A satellite camera is focused by a motor-driven screw. Your part holds the one bearing that takes the screw's thrust. Zero is the top of the motor's mounting plate, on the screw's axis.

- **Plate:** 8 mm thick, with a 16 mm bore. The motor's own spigot fills the lowest 2 mm of it.
- **Bearing:** 22 mm outside, 7 mm wide, with its lower face at 6 mm.
- **Coupling:** 12 mm in diameter, turning below the bearing. Its M3 set screw sits at 2.5 mm and is tightened last, from the side.
- **Retainer on top:** 2 mm thick, 35.5 mm outside, with three M3 screws on a 29 mm circle that run down into the plate.
- **Above:** two screw heads under the focus carriage come down to 15.5 mm, within 13 mm of the axis and clear of the retainer's screws. Around them the rest of the carriage stays above 18 mm.

Thrust reaches 260 N down and 130 N up at launch. The screw must run true to the motor. Five a year.

All the fits lie on one axis, so the part is turned from 6061-T6 bar, the bearing's seat first and then the spigot.

The body is 36 mm across and 12.98 mm high, so that a 7 mm bearing stands 0.02 mm proud and the retainer holds its outer ring down. No fixed height level with the bearing's top would do: a standard bearing of this size may be 0.12 mm narrower than 7 mm, and is then loose by as much under the upward thrust. So the bearing is measured first, and the body's top is faced to suit it, until the outer ring stands 0.01 to 0.03 mm proud. For the narrowest bearing that leaves the body 12.86 mm high. Bearing and retainer together reach 15 mm at most, half a millimetre under the carriage's screw heads.

A 15.96 mm spigot goes 3 mm into the plate's bore. Since the motor is centred in the same bore, screw and shaft line up without adjustment.

The bearing rests on a shoulder from 22 down to 19 mm, which touches only its outer ring. 260 N on those 97 mm² is under 3 MPa. Below it a 13 mm bore clears the coupling by 0.5 mm all round.

A 3.4 mm cross hole at 2.5 mm lets the set screw and its key in from the side. Three 3.4 mm holes let the retainer's screws pass into the plate, so one set of screws holds everything.

The model, in build123d:

```python
"""Thrust housing. The top of the motor's plate, zero in the brief, lies at z = 82 here."""

from dataclasses import dataclass, replace
from functools import cache
from build123d import *

ON = (Align.CENTER, Align.CENTER, Align.MIN)
CLEARANCE = {3: 3.4, 4: 4.5, 5: 5.5, 6: 6.6}
COUNTERBORE = {3: 6.5, 4: 8, 5: 10, 6: 11}
LEAD_IN = 0.3
SLIP = 0.04
MOTOR_PLATE_Z = 74
MOTOR_PLATE_T = 8
THRUST_Z = MOTOR_PLATE_Z + 14
COUPLING_D = 12
MOTOR_PILOT = 16
SET_SCREW_Z = MOTOR_PLATE_Z + 10.5
BEARING_D = 22
BEARING_W = 7
RING_PROUD = 0.02  # of the body's top, which is faced to suit the bearing in hand: 0.01 to 0.03
BEARING_CLEAR = 19
TOWER_D = 36
TOWER_H = 32
RETAINER_T = 2


def ring(count, circle, z=0, start=0):
    return [Rot(Z=start + 360 * k / count) * Pos(circle / 2, 0, z) for k in range(count)]


def each(frames, places):
    return [f * p for f in frames for p in places]


TO_X = Rot(Y=90)


@dataclass
class Screws:
    """Screws of one size. Each place is where a head bears, the shank along its -z; grip is what it clamps."""

    d: int
    length: int
    grip: float
    places: list
    kind: str = "ISO4762"

    def on(self, frames):
        return replace(self, places=each(frames, self.places))

    def within(self, place):
        """As the piece at that place sees them."""
        return self.on([place.inverse()])


SET_SCREW = Pos(0, 0, SET_SCREW_Z) * TO_X
RETAINER = Pos(0, 0, THRUST_Z + BEARING_W - TOWER_H) * Rot(Z=30)
RETAINER_SCREWS = Screws(3, 8, RETAINER_T, ring(3, 29, TOWER_H + RETAINER_T), "ISO7380")
HOUSING_SCREWS = Screws(3, 20, THRUST_Z + BEARING_W + RETAINER_T - MOTOR_PLATE_Z - MOTOR_PLATE_T, each([RETAINER], RETAINER_SCREWS.places), "ISO7380")


def bore(places, d, top, bottom):
    if places:
        with Locations(*[p * Pos(0, 0, bottom) for p in places]):
            Cylinder(d / 2, top - bottom, align=ON, mode=Mode.SUBTRACT)


def pass_holes(screws, sunk=0):
    bore(screws.places, CLEARANCE[screws.d], 1, -screws.grip - 0.5)
    if sunk:
        bore(screws.places, COUNTERBORE[screws.d], sunk, 0)


def half_section(*corners):
    """The outline of a turned piece, from corners (diameter, z) or (diameter, z, chamfer)."""
    spots, outline = [Vector(c[0] / 2, c[1]) for c in corners], []
    for k, (corner, spot) in enumerate(zip(corners, spots)):
        beside = (spots[k - 1], spots[(k + 1) % len(spots)])
        outline += [spot + (b - spot).normalized() * corner[2] for b in beside] if len(corner) > 2 else [spot]
    return Plane.XZ * Face(Wire.make_polygon(outline))


@cache
def make_thrust_housing():
    """Its bearing alone holds the focus screw both ways. The coupling's set screw is tightened last, through the cross hole."""
    low, top, pilot, inside = MOTOR_PLATE_Z + MOTOR_PLATE_T, THRUST_Z + BEARING_W - RING_PROUD, MOTOR_PILOT - SLIP, COUPLING_D + 1
    with BuildPart() as housing:
        revolve(half_section((inside, low - 3), (pilot, low - 3, LEAD_IN), (pilot, low), (TOWER_D, low, LEAD_IN), (TOWER_D, top, LEAD_IN), (BEARING_D, top, 0.5), (BEARING_D, THRUST_Z),
                             (BEARING_CLEAR, THRUST_Z), (BEARING_CLEAR, THRUST_Z - 1), (inside, THRUST_Z - 1)), Axis.Z)
        bore([SET_SCREW], CLEARANCE[3], TOWER_D, 0)
        pass_holes(HOUSING_SCREWS)
    return housing.part


result = make_thrust_housing()
```
